- A suction plate hangs on two piston rods. This part gives a spanner a way up through the plate to a rod's nut, and keeps the plate's vacuum out of that way.
- Datum: the underside of the plate's 5 mm aluminium cover, downward positive.
- A 3 mm dividing sheet crosses at 57 to 60 mm; its hole is cut to suit.
- The plate's rim ends at 80 mm. There a flat floor with a soft gasket is screwed on after the nut is tight.
- The M20 nut is 30 mm across flats. Above it, inside the cover, sits a collar 44 mm across, which is put in from below and may float 2 mm every way.
- Vacuum outside the part: at least 0.12 bar.
- Needed: 600 a year.

The collar decides the bore, as it goes in through the tube. At 44 mm across with 2 mm of float each way it needs 48 mm, so a 52 mm bore leaves 2 mm free all round. A socket for a 30 mm nut also passes.

With a 4 mm wall that is a 60 mm tube. The wall suits welding to the 5 mm cover and the 3 mm dividing sheet. The weld at the cover keeps the upper chamber tight against the open passage, and the one at the sheet keeps the two chambers apart. The lower chamber is sealed from the passage by the floor's gasket. Aluminium 6063-T6 welds readily to them.

The tube is 80 mm long, so it ends level with the plate's rim. When the floor goes on, the same gasket that seals the rim also closes the tube's lower end, and no separate plug is needed.

It is sawn square at both ends, since the lower one is a sealing face, and stays bare.

The model, in CadQuery:

```python
"""Nut tube."""

import cadquery as cq

SUCTION_SHEET = 3
PLENUM = 57
SUCTION_HIGH = 20
PLATE_DEEP = PLENUM + SUCTION_SHEET + SUCTION_HIGH
NUT_TUBE = (60, 4, PLATE_DEEP)


def tube(d, wall, length):
    return cq.Workplane("XY").circle(d / 2).circle(d / 2 - wall).extrude(length)


result = tube(*NUT_TUBE)
```
